This is the fixed magnetic core of a two-phase stepper motor that makes 200 steps a turn. The rotor on its axis is 23.84 mm across, 31 mm long, with 50 teeth at 7.2°. Keep the air gap between 0.05 and 0.1 mm all round.

Each phase takes half the poles. A coil is 34 turns of two 0.45 mm wires, laid by a needle working from the bore. At both ends, cap lugs reach 2 mm over the stack and locate on a 50.02 mm diameter about the axis, at the four corners only. Four M3 screws run through on a 31 mm square. The bay is 42.3 mm square.

The motor holds 0.44 N m and may sit energised all day at 40 °C ambient. We need 50,000 a year.

Eight poles stand 45° apart, which is 6.25 rotor pitches, so neighbours are a quarter pitch out of step and each switching moves the rotor 1.8°. Each pole has six teeth at the rotor's 7.2° pitch.

The stack is 0.35 mm electrical steel, stamped and interlocked, with one outline for every sheet. Teeth are 0.63 mm wide at the bore, 1.8 sheet thicknesses, which a punch can cut. Slot mouths of 1.25 mm let the needle in.

The pole necks are 3.5 mm wide. Their flux splits two ways in the yoke, so its 2.1 mm at the flats is enough. The bore is honed to 24 mm for a gap of 0.08 mm. The corners are ground to 50 mm, true to that bore, because the caps carry the rotor's bearings and centre on them. Epoxy powder insulates the slots. The outside is 42 mm square, with 3.4 mm holes for the screws.

The model, in CadQuery:

```python
"""Stator."""

import math
import cadquery as cq

M3_CLEAR = 3.4
FRAME = 42
BOLT_SQUARE = 31
STACK_L, STATOR_D, SHEET = 31, 50, 0.35
SEAMS, SEAM_PITCH, SEAM, SEAM_SLOPE = 21, 4 * SHEET, 0.05, 10  # the rolled edges of the sheets; the stack is one solid with every fourth seam
POLES, POLE_TEETH, ROTOR_TEETH = 8, 6, 50
BORE_D = 24
YOKE, NECK, SHOE_BACK, MOUTH = 18.9, 3.5, 13.2, 1.25  # YOKE and SHOE_BACK from the axis
GAP_W, GAP_DEPTH = 0.88, 0.5  # between the fine teeth
CORNER_BOLTS = [(x * BOLT_SQUARE / 2, y * BOLT_SQUARE / 2) for x, y in ((1, 1), (-1, 1), (-1, -1), (1, -1))]


def octagon(reach):
    """Its flats lie square to the poles."""
    return (
        cq.Workplane("XY")
        .polygon(POLES, 2 * reach / math.cos(math.pi / POLES))
        .extrude(STACK_L)
        .rotate((0, 0, 0), (0, 0, 1), 180 / POLES)
    )


def slots():
    """The eight winding slots."""
    shoes = (
        cq.Workplane("XY")
        .polygon(POLES, 2 * SHOE_BACK / math.cos(math.pi / POLES))
        .extrude(STACK_L)
    )
    neck = cq.Workplane("XY").rect(FRAME, NECK).extrude(STACK_L)
    room = octagon(YOKE).cut(shoes)
    for i in range(POLES // 2):
        room = room.cut(neck.rotate((0, 0, 0), (0, 0, 1), 360 / POLES * i))
    return room


def mouths():
    """The openings that the winding needle passes."""
    return (
        cq.Workplane("XY")
        .polarArray(SHOE_BACK, 180 / POLES, 360, POLES)
        .rect(3 * MOUTH, MOUTH)
        .extrude(STACK_L)
    )


def stator_outline(inset=0):
    side = FRAME / 2 - inset
    radius = STATOR_D / 2 - inset
    end = math.sqrt(radius**2 - side**2)  # where the flats meet the round corners
    mid = radius / math.sqrt(2)
    return (
        cq.Workplane("XY")
        .moveTo(side, -end)
        .lineTo(side, end)
        .threePointArc((mid, mid), (end, side))
        .lineTo(-end, side)
        .threePointArc((-mid, mid), (-side, end))
        .lineTo(-side, -end)
        .threePointArc((-mid, -mid), (-end, -side))
        .lineTo(end, -side)
        .threePointArc((mid, -mid), (side, -end))
        .close()
    )


def stator_stack():
    """The stack as honed and ground; the die leaves stock in the bore and on the round corners."""
    pitch = 360 / ROTOR_TEETH
    stack = (
        stator_outline()
        .moveTo(0, 0)
        .circle(BORE_D / 2)
        .extrude(STACK_L)
        .cut(slots())
        .cut(mouths())
    )
    for pole in range(POLES):  # fine teeth at the rotor's pitch
        gaps = (
            cq.Workplane("XY")
            .polarArray(
                BORE_D / 2,
                360 / POLES * pole - pitch * (POLE_TEETH - 2) / 2,
                pitch * (POLE_TEETH - 2),
                POLE_TEETH - 1,
            )
            .rect(2 * GAP_DEPTH, GAP_W)
            .extrude(STACK_L)
        )
        stack = stack.cut(gaps)
    bolts = cq.Workplane("XY").pushPoints(CORNER_BOLTS).circle(M3_CLEAR / 2).extrude(STACK_L)
    return stack.cut(bolts)


flare = SHEET * math.tan(math.radians(SEAM_SLOPE))
core = cq.Solid.makeLoft(
    [
        stator_outline(SEAM).val(),
        stator_outline(SEAM - flare).val().moved(cq.Location((0, 0, SHEET))),
    ],
    True,
)
seam = (
    stator_outline(-1)
    .extrude(SHEET)
    .cut(cq.Workplane(obj=core))
    .mirror("XY", union=True)
)
seams = (
    cq.Workplane("XY")
    .pushPoints([(0, 0, STACK_L / 2 + (i - SEAMS // 2) * SEAM_PITCH) for i in range(SEAMS)])
    .eachpoint(lambda loc: seam.val().moved(loc))
)
stator = stator_stack().cut(seams)

result = stator
```
